Close the rear of the robot's head, behind its 3.5 kW servomotor. The opening is 208 mm wide and 382 mm high, with 24 mm corners; take its centre as datum. The head is bent and welded, so allow 1.2 mm a side for its scatter. Four M5 threads stand 2 mm inside the rim, 96.5 mm to each side, at 155 mm above and 159 mm below the datum. The motor's axis is 98 mm below the datum, its back is 26 mm inside the cover, and its plugs reach up to 7 mm above the datum. Six cables come in from behind: one of 12 mm, one of 8 mm, one of 6 mm and three of 4 mm, in M20 glands with nuts 24 mm across flats. The motor's heat must get out, and fingers must stay out. Ten a year.

Nothing here carries load, so a flat sheet is enough: 2 mm S235, laser-cut with all its holes in one go. It measures 205.6 × 379.6 mm, 1.2 mm clear all round, and lies inside the rim on the four threads. With 0.5 mm clear it would be 0.7 mm a side short of the head's scatter, and could jam.

Behind the motor I cut twenty slots, 56 × 6 mm, centred on its axis. They open about 66 cm², and 6 mm is too narrow for a finger.

The cables enter above the motor's plugs, where the head is free. Three 20.4 mm holes are enough if the thin leads share glands. Two are 113 mm above the centre and one 149 mm, at least 34 mm apart, so that nuts 28 mm over their corners can be turned. Seen from behind, they sit right of centre.

The outline and the slots' outer edges are broken by hand, since people take this cover off.

CAD program (CadQuery, mm):

```python
"""Rear cover. The origin lies 103 above the opening's centre, on the cover's outer face; y points up and z into the head, so seen from behind x runs to the left."""

import cadquery as cq

HEAD_W = 220
HEAD_TOP = 94
HEAD_BOTTOM = -300
HEAD_T = 6
HEAD_R = 30
HEAD_MID, HEAD_H = (HEAD_TOP + HEAD_BOTTOM) / 2, HEAD_TOP - HEAD_BOTTOM
RAIL_W = 15
RAIL_X = HEAD_W / 2 - HEAD_T - RAIL_W / 2
LUG_Y, COVER_T, COVER_GLANDS = (-262, 52), 2, [(-62, 10), (-28, 10), (-45, 46)]
COVER_GAP = 1.2  # room on each side for the scatter of the bent and welded head
MOTOR_Y = -201
CLEARANCE = {3: 3.4, 4: 4.5, 5: 5.5, 6: 6.6, 8: 9, 10: 11, 12: 13.5, 16: 17.5}
EDGE_BREAK = 0.3  # on cut edges that a hand meets; it is drawn only where the fitter dresses it by hand, and no program cuts it

COVER_SCREWS = [(s * RAIL_X, y) for s in (-1, 1) for y in LUG_Y]

# A plate's outline on both faces.
cover = (
    cq.Workplane("XY", origin=(0, HEAD_MID, 0))
    .box(
        HEAD_W - 2 * HEAD_T - 2 * COVER_GAP,
        HEAD_H - 2 * HEAD_T - 2 * COVER_GAP,
        COVER_T,
        centered=(True, True, False),
    )
    .edges("|Z")
    .fillet(HEAD_R - HEAD_T)
    .faces("|Z")
    .edges()
    .chamfer(EDGE_BREAK)
)

# The slots, broken on the plate's underside.
slots = (
    cq.Workplane("XY", origin=(0, MOTOR_Y, 0))
    .rarray(70, 14, 2, 10)
    .slot2D(56, 6)
    .extrude(COVER_T)
)
cover = (
    cover.cut(slots)
    .edges(cq.selectors.BoxSelector((-70, MOTOR_Y - 70, -0.1), (70, MOTOR_Y + 70, 0.1)))
    .chamfer(EDGE_BREAK)
)

glands = cq.Workplane("XY").pushPoints(COVER_GLANDS).circle(20.4 / 2).extrude(COVER_T)
screws = cq.Workplane("XY").pushPoints(COVER_SCREWS).circle(CLEARANCE[5] / 2).extrude(COVER_T)

result = cover.cut(glands).cut(screws)
```
